- Carries a lamp on top of a robot's pan-tilt camera head and points it where the camera looks. One each; 150 a year.
- Datum: the lead's hole in the head's flat roof, 9 across; x forward, z up.
- The roof reaches from x = -48 to 60 and y = -25 to 24. The edge of a 2 mm side cover, which comes off, carries it on to y = 26.
- M3 threads through the roof, which is 6 thick, at (-21; 0), (13; -18) and (13; 19). The screws are M3 x 10 with cap heads, driven from above.
- Lamp: 18 across, 8 long, bonded in. It faces forward on y = 0 at z = 25, and its lead comes up from the roof's hole.
- It is the highest part of the head and gets knocked first. Rain and dust.
- The tilt motor is small, so the weight should stay low.

As the highest part it takes the first knock, so it is polycarbonate, milled as a hollow shell from three sides. It is 62 x 51 x 51 mm and open below, where the roof closes it and the lead enters. Bare faces would let rain through, so it is bedded on the roof in neutral-cure silicone of the alkoxy type, which doesn't harm polycarbonate; the oxime type can crack it. The bead stays inside y = 24, so that the side cover still comes off; that leaves it 3 mm of width along both sides. The screws are set in the same silicone, as their threads open into the head.

The screws must be driven from above, yet the inside should stay dry. Each head therefore stands in an upright groove, 8.5 wide and open to the outside, over a foot 4 mm thick. A 10 mm screw then uses the full 6 mm of thread. The room inside narrows between the two side grooves, which leaves at least 2.25 mm of wall round them. The rear wall is 10 mm thick, but between its groove and the room only 1.75 mm is left, the thinnest wall of the part.

The front wall is 4 mm thick. An 18.2 mm bore takes the lamp with 0.1 mm all round for adhesive, in a window sunk by 1.2 mm. The top is 3 mm thick and the sides 3 and 5.

The part in build123d (millimetres):

```python
"""Light box. z = 0 is the roof's face; the lead's hole in it, the brief's datum, lies at x = -25, y = 76 here."""

import math
from build123d import *

def polar(r, angles, about=(0, 0)):
    return [(about[0] + r * math.cos(math.radians(a)), about[1] + r * math.sin(math.radians(a))) for a in angles]


CLEAR = {2: 2.4, 2.5: 2.9, 3: 3.4, 4: 4.5, 5: 5.5, 6: 6.6, 8: 9}
LED_D = 18
BARREL_Y = 45
HEAD_Y = (BARREL_Y + 6, 100)
LIGHT_X, LIGHT_Y, LIGHT_H, LIGHT_AT = (-50, 12), (HEAD_Y[0], 102), 51, (76, 25)
LIGHT_SCREWS = [(-46, 76), (-12, 58), (-12, 95)]
LIGHT_WINDOW = (19, 21, 1.2)
WAYS = {"X": Vector(1, 0, 0), "Y": Vector(0, 1, 0), "Z": Vector(0, 0, 1)}


def spot(axis, level, at):
    """A point given by its level on an axis and its two other coordinates."""
    return Vector(*at[:"XYZ".index(axis)], level, *at["XYZ".index(axis):])


def on(way, level, at=(0, 0)):
    """A place whose z points along a way such as "-Y"."""
    turn = {"+Z": (0, 0, 0), "-Z": (180, 0, 0), "+Y": (-90, 0, 0), "-Y": (90, 0, 0), "+X": (0, 90, 90), "-X": (0, -90, 90)}[way]
    return Pos(spot(way[1], level, at)) * Rot(*turn)


def rect(u0, u1, v0, v1, r=0, corner=0):
    with BuildSketch() as sketch:
        with Locations(((u0 + u1) / 2, (v0 + v1) / 2)):
            Rectangle(abs(u1 - u0), abs(v1 - v0))
        if corner:
            chamfer(sketch.vertices(), corner)
        if r:
            fillet(sketch.vertices(), r)
    return sketch.sketch


def discs(d, points=((0, 0),), bore=0):
    with BuildSketch() as sketch:
        with Locations(*points):
            Circle(d / 2)
            if bore:
                Circle(bore / 2, mode=Mode.SUBTRACT)
    return sketch.sketch


def wraps(circles):
    """For circles (u, v, r) in anticlockwise order: the angles between which a taut band lies on each."""
    leave = [math.degrees(math.atan2(b[1] - a[1], b[0] - a[0]) - math.acos((a[2] - b[2]) / math.dist(a[:2], b[:2]))) for a, b in zip(circles, circles[1:] + circles[:1])]
    return [(a, a + (b - a) % 360) for a, b in zip(leave[-1:] + leave, leave)]


def band(circles, grow=0):
    arcs = [polar(r + grow, (a, (a + b) / 2, b), (u, v)) for (u, v, r), (a, b) in zip(circles, wraps(circles))]
    with BuildSketch() as sketch:
        with BuildLine():
            for arc, following in zip(arcs, arcs[1:] + arcs[:1]):
                ThreePointArc(*arc)
                Line(arc[2], following[0])
        make_face()
    return sketch.sketch


def slot(a, b, width):
    return band([(*a, width / 2), (*b, width / 2)])


def pad(axis, start, end, *shapes, mode=Mode.ADD, draft=0):
    """Extrudes shapes along an axis. They are drawn in the two other coordinates."""
    with BuildSketch({"X": Plane.YZ.offset(start), "Y": Plane.XZ.offset(-start), "Z": Plane.XY.offset(start)}[axis]) as sketch:
        for shape in shapes:
            add(shape)
    extrude(sketch.sketch, amount=abs(end - start), dir=WAYS[axis] * math.copysign(1, end - start), taper=draft, mode=mode)


def pocket(axis, start, end, *shapes):
    pad(axis, start, end, *shapes, mode=Mode.SUBTRACT)


def holes(axis, face, end, points, d, mouth=0):
    """Holes from a face; mouth is the diameter of a 90 degree countersink or lead-in."""
    pocket(axis, face, end, discs(d, points))
    if mouth:
        with Locations(*[on(("+" if end > face else "-") + axis, face, p) for p in points]):
            Cone(mouth / 2, d / 2, (mouth - d) / 2, align=(Align.CENTER, Align.CENTER, Align.MIN), mode=Mode.SUBTRACT)


(y, z), (wide, high, sink) = LIGHT_AT, LIGHT_WINDOW
grooves = [slot(p, (p[0] + dx, p[1] + dy), 8.5) for p, (dx, dy) in zip(LIGHT_SCREWS, ((-9, 0), (0, -9), (0, 9)))]
with BuildPart() as box:
    pad("Z", 0, LIGHT_H, rect(*LIGHT_X, *LIGHT_Y, 3))
    pocket("Z", LIGHT_H, 4, *grooves)
    pocket("Z", 0, LIGHT_H - 3, rect(LIGHT_X[0] + 10, LIGHT_X[1] - 4, LIGHT_Y[0] + 14, LIGHT_Y[1] - 14, 6.5),
           *[rect(*span, LIGHT_Y[0] + 3, LIGHT_Y[1] - 5, 6.5) for span in ((LIGHT_X[0] + 10, -19), (-5.5, LIGHT_X[1] - 4))])
    holes("Z", 0, 4, LIGHT_SCREWS, CLEAR[3])
    pocket("X", LIGHT_X[1], LIGHT_X[1] - sink, rect(y - wide, y + wide, z - high, z + high, 8))
    holes("X", LIGHT_X[1], LIGHT_X[1] - 8, [LIGHT_AT], LED_D + 0.2)

result = box.part
```
